This piece closes the round rear end of a duct robot's chassis between two side plates 164 mm apart, and carries its connectors; 60 are needed a year. Measured from the centre of the 55 mm end radius, with x to the rear and y up, M4 screws come through each side at x 31.5, y ±37.5, and the 3 mm deck and the 3 mm floor with its gasket meet the piece at x -3.8, sloping 4° towards each other to the front, the floor held by two M3 screws 6.5 mm from that seam and 32 mm either side of the middle. At y 0 sit an M20 x 1.5 socket in the middle and three G1/4 plugs, 30 mm to one side and 32 and 62 mm to the other, whose 8 mm threads take 4 mm nuts; below them the tether's strain relief hooks on and may haul the dusty robot out with 300 N.

Connector seats, screw bosses, ledges and a hauling point in one light shell suit powder-printed PA12: 60 a year pay for no mould. The shell is 3 mm thick. At the connectors it is flat inside and spot-faced outside, which leaves 4 mm, all that the plugs' threads allow with their nuts.

Ledges reach 11 mm under deck and floor. The upper one has a groove for a foam strip against dust, and the lower one has holes for M3 heat-set inserts. Bosses of 11 mm at the ends take M4 inserts, since threads cut in PA12 would wear. Their holes are 5.6 mm wide, as common M4 heat-set inserts need, which leaves 2.7 mm of wall. A 5 mm hole would be 0.6 mm too tight: the displaced plastic would bulge or run into the screw's way.

The towing eye is 22 mm across and 10 mm thick, with a 10 mm hole. Its net section carries 300 / (12 x 10) = 2.5 MPa. A flared foot joins it to the shell, and a rib inside leads the pull down to the floor's ledge. The rib starts 18 mm below the middle, clear of the socket's nut.

The model, in OpenSCAD:

```openscad
// Tail. A thin shell with a flat inside for the ports' lock nuts, and bosses for heat-set inserts.

$fn = 96;
FINE = 360;  // facets of the large radii
eps = 0.01;

PANEL_PLAY = 0.4;  // round the thread of a fitting that a lock nut holds
SLOPE = 4;
TAIL_R = 55;
TAIL_WALL = 3;
TAIL_LEDGE = 9;
PORT_WALL = 4;
TAIL_BOSS = 11;
TAIL_INSERT = [5.6, 8];  // the M4 insert's hole and length
TOW_AT = [62, -38];  // radius and angle of the eye that takes the tether's strain relief
TOW_EYE_D = 22;
TOW_HOLE = 10;
TOW_T = 10;
TOW_RIB = 10;  // a rib inside leads its pull to the floor's ledge
TOW_RIB_Y = -18;
INNER = 82;  // half the width between the sides
DECK_T = 3;
LEDGE = 11;  // nose and tail reach under deck and floor
LEDGE_GAP = 0.2;
SEAL_GROOVE = [8, 1.4];
LEDGE_SCREW_AT = [6.5, 32];
LEDGE_INSERT = [4, 5];
END_THREAD = 12;
TETHER_Y = 0;
TETHER_THREAD = [20, 1.5];
TETHER_SEAT = 27;
AIR_YS = [-30, 32, 62];  // brush forward, brush reverse, nozzle
AIR_SEAT = 21;
G14 = [13.16, 1.337];
SPOT_FACE = 2;

function polar(radius, degrees) = [radius * cos(degrees), radius * sin(degrees)];

END_SCREWS = [for (a = [50, -50]) polar(TAIL_R - TAIL_BOSS / 2 - 0.5, a)];
TAIL_PORTS = [
    [-TETHER_Y, TETHER_THREAD, TETHER_SEAT],
    for (y = AIR_YS) [-y, G14, AIR_SEAT]
];

// Where floor and deck meet the tail: x along them to the rear, y outward.
module deck_seat() {
    translate(polar(TAIL_R, 90 + SLOPE)) rotate(SLOPE) children();
}

module floor_seat() {
    mirror([0, 1, 0]) deck_seat() children();
}

// Half a disc, with a ledge under deck and floor.
module end_outline() {
    difference() {
        circle(TAIL_R, $fn = FINE);
        translate([-(LEDGE + TAIL_R) - TAIL_R * sin(SLOPE), 0])
            square(2 * TAIL_R, center = true);
        floor_seat() translate([-LEDGE, 0])
            square([2 * LEDGE, 2 * DECK_T], center = true);
        deck_seat() translate([-LEDGE, 0])
            square([2 * LEDGE, 2 * (DECK_T + LEDGE_GAP)], center = true);
        deck_seat() translate([-SEAL_GROOVE[0] / 2, 0])
            square([SEAL_GROOVE[0], 2 * (DECK_T + SEAL_GROOVE[1])], center = true);
    }
}

module room() {
    difference() {
        intersection() {
            circle(TAIL_R - TAIL_WALL, $fn = FINE);
            square([2 * (TAIL_R - SPOT_FACE - PORT_WALL), 2 * TAIL_R], center = true);
        }
        for (y = [-TAIL_R, TAIL_R]) translate([0, y]) {
            translate([-TAIL_R, -TAIL_LEDGE]) square([TAIL_R, 2 * TAIL_LEDGE]);
            circle(TAIL_LEDGE);
        }
    }
}

// towing eye and its rib
module tow_outline() {
    intersection() {
        difference() {
            union() {
                circle(TAIL_R - 1, $fn = FINE);
                rotate(TOW_AT[1]) translate([TOW_AT[0], 0]) {
                    circle(d = TOW_EYE_D);
                    polygon([
                        polar(TOW_EYE_D / 2, -60), polar(TOW_EYE_D / 2, 60),
                        polar(TOW_EYE_D, 120), polar(TOW_EYE_D, -120)
                    ]);
                }
            }
            rotate(TOW_AT[1]) translate([TOW_AT[0], 0]) circle(d = TOW_HOLE);
            circle(TAIL_R - TOW_RIB, $fn = FINE);
        }
        translate([0, TOW_RIB_Y - TAIL_R]) square([2 * TAIL_R, TAIL_R]);
    }
}

module at_tail_holes() {
    for (p = END_SCREWS, flip = [180, 0])
        rotate([flip, 0, 0]) translate([p[0], p[1], INNER]) children();
}

module ledge_holes() {
    for (z = [-LEDGE_SCREW_AT[1], LEDGE_SCREW_AT[1]])
        floor_seat() translate([-LEDGE_SCREW_AT[0], -DECK_T, z]) rotate([-90, 0, 0])
            translate([0, 0, -TAIL_LEDGE])
                cylinder(d = LEDGE_INSERT[0], h = TAIL_LEDGE + eps);
}

module ports() {
    for (port = TAIL_PORTS)
        translate([TAIL_R - SPOT_FACE, 0, port[0]]) rotate([0, 90, 0]) {
            cylinder(d = port[2], h = 2 * SPOT_FACE);
            translate([0, 0, -2 * PORT_WALL])
                cylinder(d = port[1][0] + PANEL_PLAY, h = 2 * PORT_WALL + eps);
        }
}

module tail() {
    difference() {
        union() {
            difference() {
                linear_extrude(2 * INNER, center = true) end_outline();
                linear_extrude(2 * (INNER + eps), center = true) room();
            }
            linear_extrude(TOW_T, center = true) tow_outline();
            at_tail_holes() translate([0, 0, -END_THREAD - 2])
                cylinder(d = TAIL_BOSS, h = END_THREAD + 2);
        }
        ledge_holes();
        at_tail_holes() translate([0, 0, -END_THREAD])
            cylinder(d = TAIL_INSERT[0], h = END_THREAD + eps);
        ports();
    }
}

tail();
```
